A bench instrument's case needs a cover that serves both as roof and, turned over, as floor. Origin: middle of the case; x across, y along, z up.

- Two rails carry it. Their outer faces are at x = ±67.72 mm. M3 countersunk screws, heads 5.6 mm, enter them at y = ±128.5, z = 19.5.
- A strip on each rail, 19 mm high about z = 0 and 295 mm long, stands 2.28 mm proud at its edges. The cover meets it flush along its edge and at both ends.
- End panels 134.64 mm wide reach up to z = 79.82, with corners of 5.32 mm radius. They need 0.4 mm all round.
- As floor it rests on feet at x = ±45, y = ±115. Two of them may carry 250 N together.
- The case holds 230 V mains, so the cover must be earthed. A lead pushes onto a 6.3 mm flat tab on its inside, at x = -22, y = 106 when it is the roof.
- Wiped with solvents; seen from all sides.
- 300 a year.

A press tool doesn't pay at 300 a year, so this is a laser-cut blank of aluminium 5052, bent twice and powder coated. Sheet of 2.28 mm lies flush with the strip. It also takes the screw heads: the countersink is 1.1 mm deep and leaves 1.2 mm under it.

The bends have an outer radius of 8 mm. That leaves 5.72 mm inside, 0.4 mm round the panels' corners and 2.5 times the sheet, which this alloy bends without cracking. Each side wall stops at z = 9.9, 0.4 mm from the strip, as the bends scatter and the coat adds thickness. The length is 295 mm, like the strip's.

A foot's 125 N acts 22.7 mm from the wall: 2.8 N m. If 60 mm of sheet carries that, it sees about 55 MPa, well below yield. The holes are symmetrical, so one part fits above and below.

The powder coat and the anodised rails insulate, so the screws can't be trusted to earth the cover. An aluminium tab, a piece of its own that isn't drawn here, is stud-welded to the bare sheet after bending, which leaves no mark outside. Its blade is masked when the cover is coated.

The part in build123d (millimetres):

```python
"""Shell. Upper and lower shell; the origin is the middle of the case."""

from build123d import *

CASE_W, CASE_H, CASE_L = 140, 165, 295
SHELL_T, SHELL_R = 2.28, 8  # sheet, outer radius of the bends
SHELL_GAP = 0.4  # beside the strip, room for the bend's scatter and the powder coat
STRIP_H = 19
SCREW_DZ = 19.5
SHELL_SCREW_Y = CASE_L / 2 - 19
INSIDE_X, INSIDE_Z = CASE_W / 2 - SHELL_T, CASE_H / 2 - SHELL_T
CLEAR = {2.5: 2.9, 3: 3.4, 4: 4.5, 5: 5.5}
CASE_SCREW_HEAD = 5.6
DOWN = (Align.CENTER, Align.CENTER, Align.MAX)


def flat_hole(d, depth):
    Cylinder(d / 2, depth, align=DOWN, mode=Mode.SUBTRACT)


def sunk_hole(d, head, depth):
    flat_hole(d, depth)
    Cone(d / 2, head / 2, (head - d) / 2, align=DOWN, mode=Mode.SUBTRACT)


with BuildPart() as shell:
    with BuildSketch(Plane.XZ):
        RectangleRounded(CASE_W, CASE_H, SHELL_R)
        RectangleRounded(2 * INSIDE_X, 2 * INSIDE_Z, SHELL_R - SHELL_T, mode=Mode.SUBTRACT)
    extrude(amount=CASE_L / 2, both=True)
    split(bisect_by=Plane.XY.offset(STRIP_H / 2 + SHELL_GAP))
    with Locations(*[Location((side * CASE_W / 2, y, SCREW_DZ), (0, side * 90, 0))
                     for side in (-1, 1) for y in (-SHELL_SCREW_Y, SHELL_SCREW_Y)]):
        sunk_hole(CLEAR[3], CASE_SCREW_HEAD, SHELL_T)

result = shell.part
```
